This moving plate carries a surgical instrument along two rods; positions are in mm from the instrument's axis. It holds a guide bush of 9 mm at (-39, -3), a guide sleeve of 15 mm at (-19, 62), a lead-screw nut of 14 mm at (-39, 62) and a 16 x 5 mm ball bearing at (0, 0). A 35 mm gearmotor hangs below at (0, 25), with a 12 mm pilot and M3 holes 11 mm either side along y. An upper plate stands on 6 mm posts at (15, -8.7), (15, 50) and (-6, 50), held by M3 screws from below, with 4 mm dowels at (15.5, 4.5) and (4.5, 50). A cable clip is held by an M3 screw in the plate's +x edge, at y = 36. A fixed motor, 38.1 mm square and centred at (-39, 27), stands in the way over the whole stroke. The instrument pushes with 20 N; two plates are needed a year.

The fixed motor sits between the points that this plate must connect, so the plate becomes a U around it. One arm reaches the guide bush, the other the nut and sleeve, and a 32 mm web carries the instrument. The motor has about 2 mm of air at the arms and 7 mm at the web, where cables can also pass.

I mill it from 6.35 mm aluminium 6061, with 3 mm radii in the inside corners. All bores are cut in one set-up, since rods, screw and instrument must stay parallel. The far arm is wider round the 15 mm sleeve hole.

The bearing's seat is 5 mm deep and leaves a 1.35 mm lip with a 13 mm bore, clear of the inner ring. The dowel holes are 3.98 mm and hold their dowels, which line up the upper plate.

At the motor's pilot hole 20 mm of web remains. There 20 N x 25 mm over 134 mm³ is about 4 MPa.

CAD program (OpenSCAD, mm):

```openscad
// Carriage plate.

$fn = 96;
EPS = 0.01;

PLATE = 6.35;  // 1/4 inch plate
NARROW = 25.4;
LEAD_IN = 0.3;
PRESS = 0.02;
CORNER = 3;  // inside corners keep the cutter's radius
PITCH_3 = 0.5;
CLEAR_3 = 3.4;
SINK_3 = [6, 3.2];  // counterbore for ISO 4762: diameter, depth
B688 = [8, 16, 10.6];  // bore, outside, inner ring's outside
BEARING_W = 5;
SEAT_688 = B688[1] - 0.015;  // N7
MODULE = 1;
DOWEL_D = 4;
LIP_688 = 13;
STAGE_LEFT = -58;
STAGE_RIGHT = -20;
STAGE_NEAR = -NARROW / 2;
STAGE_FAR = 71;
TAB_NEAR = 52.5;
STAGE_MID = (STAGE_LEFT + STAGE_RIGHT) / 2;
SCREW_AT = [STAGE_MID, 62];
RODS = [[STAGE_MID, -3], [-19, 62]];
NUT_D = 14;
CARRIAGE_LEFT = -51.5;
CARRIAGE_RIGHT = 19;
NOTCH_RIGHT = -13;
NOTCH_NEAR = 5.5;
ARM_STEP = -33;
ARM_NEAR = 48;  // the far arm is wider round the sleeve
TOOL_POSTS = [[15, -8.7], [15, 50], [-6, 50]];
TOOL_DOWELS = [[15.5, 4.5], [4.5, 50]];  // the dowels keep the upper plate in line
BUSH_D = 9;
SLEEVE_D = 15;
ROLL_TEETH = 25;
ROLL_AT = [0, MODULE * ROLL_TEETH];
ROLL_PILOT = 12;
ROLL_SCREW = 11;
CLIP_THREAD = 7.5;
CARRIAGE_CLIP = [CARRIAGE_RIGHT, 36, -PLATE / 2];

THROUGH = PLATE + EPS;

CARRIAGE_OUTLINE = [
    [CARRIAGE_LEFT, STAGE_NEAR], [CARRIAGE_RIGHT, STAGE_NEAR],
    [CARRIAGE_RIGHT, STAGE_FAR], [CARRIAGE_LEFT, STAGE_FAR],
    [CARRIAGE_LEFT, TAB_NEAR], [ARM_STEP, TAB_NEAR], [ARM_STEP, ARM_NEAR],
    [NOTCH_RIGHT, ARM_NEAR], [NOTCH_RIGHT, NOTCH_NEAR], [CARRIAGE_LEFT, NOTCH_NEAR],
];
ROLL_HOLES = [for (y = [-ROLL_SCREW, ROLL_SCREW]) ROLL_AT + [0, y]];

// Hole mouths at height z, turned from facing up.
module on(spots, z = 0, turn = [0, 0, 0]) {
    for (p = spots)
        translate([p[0], p[1], z]) rotate(turn) children();
}

// A hole down from its mouth at the origin.
module hole(d, depth, lead_in = 0) {
    rotate_extrude()
        polygon([
            [0, -depth], [d / 2, -depth], [d / 2, -lead_in],
            [d / 2 + lead_in + EPS, EPS], [0, EPS],
        ]);
}

module blind_thread(d, pitch, depth) {
    hole(d, depth);
    hole(d - pitch, depth + 2.5 * pitch);
}

module counterbored(clear, sink, through) {
    hole(clear, through);
    hole(sink[0], sink[1]);
}

// A plate's outline with its inside corners rounded.
module plate_face(corners) {
    offset(r = -CORNER) offset(delta = CORNER) polygon(corners);
}

difference() {
    translate([0, 0, -PLATE]) linear_extrude(PLATE) plate_face(CARRIAGE_OUTLINE);

    on([RODS[0]]) hole(BUSH_D, THROUGH, LEAD_IN);
    on([RODS[1]]) hole(SLEEVE_D, THROUGH, LEAD_IN);
    on(TOOL_DOWELS) hole(DOWEL_D - PRESS, THROUGH, LEAD_IN);
    on([SCREW_AT]) hole(NUT_D, THROUGH, LEAD_IN);
    hole(SEAT_688, BEARING_W, LEAD_IN);
    hole(LIP_688, THROUGH);
    on([ROLL_AT]) hole(ROLL_PILOT, THROUGH);
    on(ROLL_HOLES) counterbored(CLEAR_3, SINK_3, THROUGH);
    on(TOOL_POSTS, -PLATE, [180, 0, 0]) counterbored(CLEAR_3, SINK_3, THROUGH);
    translate(CARRIAGE_CLIP) rotate([0, 90, 0]) blind_thread(3, PITCH_3, CLIP_THREAD);
}
```
